- The floor of a palletizing robot's turning frame. Datum: waist axis, x to the rear.
- Below: a slewing ring's inner ring, 398 mm outside, sixteen M16 on a 343 circle; and a reducer with a 160 spigot and twelve M10 on 210. Both faces lie in one plane.
- The slewing ring's sixteen outer bolts, on a 457 circle, are tightened from above. The frame turns 330°.
- Welded on top: side plates with outer faces at y ±282, from x −322 back; a rear plate with its back at x 330; two webs.
- Screwed on top: a motor stand, four M10 on 160 by 80 about (0, 205); a screw's foot bearing at (165, −208), three M6 on 112; a buffer, M12 at (172, 205); a belt guard, four M6 on 170 by 120 about the axis; two cable sockets, 195 out at 16° each side of −x, each with four M5 on 105 (along the radius) by 45; two cable clamps at (−60, −172) and (297, 0), each with two M5 72 apart in y.
- Screwed through the plate: a proximity switch, M12x1 at (−291.4, −236).
- Covers hang at y ±288. Level with the plate's underside they close in from x −317 forward, to ±284.6 at −322, and from x 295 back, to ±259 at 330.
- Load: 5 kN down, 5 kN m of tilt in hard stops, 2,450 N m of drive torque, and 76 kN from an end stop welded underneath, 303 mm out.
- 150 a year.

Ring and reducer must share one axis and one plane, so both locations belong in this plate. After the frame is welded, a 398.2 mm recess, 2 mm deep, and a 160.05 bore are cut in one set-up.

The plate is 20 mm S355, laser-cut. The recess leaves 18 mm for the M16 threads, more than one diameter. Tilt pulls the worst bolt with about 4 × 5,000/(16 × 0.343) = 3.6 kN, little for M16. The end stop pushes mainly along the plate.

The plate covers the ring's outer bolts. Two 26 mm holes on their circle, 45° apart, solve that: one hole misses the bolts in the 30° that the frame can't turn through, and the other reaches them.

All fittings on top have tapped holes. A plain 32 mm hole under the screw's foot lets a jack support the bearing while the screw is pressed in. At 564 mm wide, the plate stays 6 mm inside the covers' flat sides. Where the covers close in, 2.6 mm is left in y at the front corners, and 3.5 mm at the rear ones with their 32 mm chamfers. The sheet slopes at 45° there, so square to it the gaps are 1.9 and 2.5 mm.

The model, in OpenSCAD:

```openscad
// Turntable. The seat in its underside centres it on the slewing ring, and its bore centres the reducer.

$fn = 96;
eps = 0.01;

BOTH = [1, -1];  // far side, near side

// Points evenly spaced on a bolt circle.
function circle(diameter, count, first = 0) =
    [for (k = [0 : count - 1]) let (t = first + 360 * k / count) diameter / 2 * [cos(t), sin(t)]];

// The four corners of a hole pattern dx by dy.
function corners(dx, dy, about = [0, 0]) =
    [for (i = BOTH, j = BOTH) about + [i * dx / 2, j * dy / 2]];

function moved(points, by) = [for (p = points) p + by];

function turned(points, a) =
    [for (p = points) [p.x * cos(a) - p.y * sin(a), p.x * sin(a) + p.y * cos(a)]];

SEAT = 2;
TOOLING_D = 5.5;  // holes that hold a plate on the mill
RING_RACE = 400;
RING_OUTER_CIRCLE = 457;
RING_INNER_CIRCLE = 343;
RING_INNER_BOLTS = circle(RING_INNER_CIRCLE, 16, 11.25);
REDUCER_SPIGOT = 160;
REDUCER_CASE_BOLTS = circle(210, 12, 15);
ACCESS_HOLES = [for (angle = [135, 180]) circle(RING_OUTER_CIRCLE, 1, angle)[0]];  // one or the other comes over each of the ring's outer bolts
STOP_ANGLE = 39;
WAIST_SWITCH_R = 375;
TABLE_T = 20;
STOOL_Y = [142, 268];
STOOL_BOLTS = corners(160, 80, [0, (STOOL_Y[0] + STOOL_Y[1]) / 2]);
GUARD_POSTS = corners(170, 120);
TOWER_OUT = 274;
SIDE_T = 8;
REAR_X = 310;
REAR_T = 20;
FRAME_BACK = REAR_X + REAR_T;
TABLE_FRONT = -322;
TABLE_CORNER = 32;
LIFT_RAIL_Y = 205;
LIFT_BUFFER = [172, LIFT_RAIL_Y];
DRIVE_Y = 208;
LIFT_SCREW = [165, -DRIVE_Y];
STEADY_BOLTS = circle(112, 3, 30);
PLUG_R = 195;
PLUG_ANGLE = 16;
PLUG_SCREWS = corners(105, 45);
SADDLES = [[-60, -172], [297, 0]];
SADDLE_SCREWS = [for (s = BOTH) [0, s * 36]];

TABLE_TOOLING = corners(540, 240);
TABLE_RECESS = RING_RACE - 1.8;
TABLE_PILOT = REDUCER_SPIGOT + 0.05;
WAIST_SWITCH = circle(2 * WAIST_SWITCH_R, 1, STOP_ANGLE + 180);
TABLE_M5 = concat(
    [for (s = BOTH) each turned(moved(PLUG_SCREWS, [PLUG_R, 0]), 180 - s * PLUG_ANGLE)],
    [for (at = SADDLES) each moved(SADDLE_SCREWS, at)]
);

half = TOWER_OUT + SIDE_T;

// Round holes in the plan.
module holes(points, d) {
    for (p = points)
        translate(p) circle(d = d);
}

module plan() {
    difference() {
        polygon([
            [TABLE_FRONT, -half],
            [FRAME_BACK - TABLE_CORNER, -half],
            [FRAME_BACK, -half + TABLE_CORNER],
            [FRAME_BACK, half - TABLE_CORNER],
            [FRAME_BACK - TABLE_CORNER, half],
            [TABLE_FRONT, half]
        ]);
        holes([[0, 0]], TABLE_PILOT, $fn = 360);
        holes(ACCESS_HOLES, 26);
        holes([LIFT_SCREW], 32);  // a jack backs the steady bearing's inner ring while the screw is pressed in
        holes(RING_INNER_BOLTS, 16);
        holes(concat(REDUCER_CASE_BOLTS, STOOL_BOLTS), 10);
        holes(concat([LIFT_BUFFER], WAIST_SWITCH), 12);
        holes(concat(moved(STEADY_BOLTS, LIFT_SCREW), GUARD_POSTS), 6);
        holes(TABLE_M5, 5);
        holes(TABLE_TOOLING, TOOLING_D);
    }
}

difference() {
    linear_extrude(height = TABLE_T) plan();
    translate([0, 0, -eps])
        cylinder(d = TABLE_RECESS, h = SEAT + eps, $fn = 360);
}
```
